A camera target hangs at the lower end of a slim rod, which five robot legs hold by sleeves. Design the rod. Heights are from the lowest sleeve's centre.

- Sleeve centres: 0, 138, 276, 414 and 552 mm. Four sleeves run on bearings of 5 mm bore; the top one has a 5.03 mm bore.
- Above each sleeve a collar must fix its height. The collars' set screws are at 12.5, 150.5, 288.5, 426.5 and 572 mm; the top collar ends at 574.5 mm.
- The target's flange is held by a set screw at -12.5 mm and must not turn on the rod. A pilot comes up its bore as far as -17.5 mm.
- The rod must be thinner than 6 mm where bare, and bow by less than 3 mm under a 0.3 kg target.
- If the rod snags, it sees about 5 N m of bending.
- One a year, indoors.

Bearings of 5 mm bore and the limit of 6 mm leave one size: 5 mm. Hardened and ground shafting comes with the bearing fit already on it, so the rod is only cut to 610 mm with an abrasive wheel and ground in a few places. It runs from -17 mm, clear of the pilot, to 593 mm. I estimate up to 2.6 mm of bow, still to be tested.

Each collar's screw gets a land, a groove 0.1 mm deep with round run-outs. The lands fix the sleeves' heights. They are kept shallow because the rod is weakest there: 5 N m gives 32 x 5000 / (π x 4.8³) = 460 MPa, and 88% of the plain rod's section modulus is left.

At the lower end a flat 7 mm long, 2.2 mm from the axis, takes the flange's screw and stops it from turning. That end is hardly bent, so the deeper cut does no harm.

The part in build123d (millimetres):

```python
"""Spindle. From the tool's end. The five lands set the sleeves' pitch, and leave it 88% of the plain rod's section modulus."""

from build123d import *

LEAD_IN = 0.3
LEGS = range(5)
BEARING_W = 5
FORK_TOP = 58
HOUSING_T = 3
SEAT_Z = 42
HOUSING_TOP = FORK_TOP + HOUSING_T
SPACER_L = HOUSING_TOP - SEAT_Z - 2 * BEARING_W
SPINDLE_D = 5
SPINDLE_L = 610
SLEEVE_PITCH = 138
SLEEVE_L = 34
COLLAR_L = 5
COLLAR_NOSE = 0.5
COLLAR_Z, COLLAR_SCREW = SPACER_L / 2 + BEARING_W, COLLAR_NOSE + COLLAR_L / 2
LAND_DEPTH, LAND_L, LAND_R = 0.1, 2, 2  # a shallow land with round run-outs takes the point of each upper collar's screw
TOOL_FLAT, TOOL_FLAT_L = 2.2, 7  # the flat under the tool flange's screw, at the end that isn't bent
LOCK_LEG = 0
COLLAR_SEATS = [SLEEVE_L / 2 if leg == LOCK_LEG else COLLAR_Z for leg in LEGS]
END_SLEEVE_Z = SLEEVE_L / 2


def half_section(points):
    """A turned piece's section, from (radius, z) corners."""
    return Plane.XZ * Face(Wire.make_polygon(points))


LANDS = [END_SLEEVE_Z + (LEGS[-1] - leg) * SLEEVE_PITCH + COLLAR_SEATS[leg] + COLLAR_SCREW for leg in LEGS]

r, c = SPINDLE_D / 2, LEAD_IN
with BuildPart() as part:
    revolve(half_section([(0, 0), (r - c, 0), (r, c), (r, SPINDLE_L - c), (r - c, SPINDLE_L), (0, SPINDLE_L)]), Axis.Z)
    with BuildSketch(Plane.XZ):
        with Locations(*[(r - LAND_DEPTH + LAND_R, z) for z in LANDS]):
            SlotCenterToCenter(LAND_L, 2 * LAND_R, rotation=90)
    revolve(axis=Axis.Z, mode=Mode.SUBTRACT)
    with Locations((0, TOOL_FLAT, 0)):
        Box(SPINDLE_D, r, TOOL_FLAT_L, align=(Align.CENTER, Align.MIN, Align.MIN), mode=Mode.SUBTRACT)

result = part.part
```
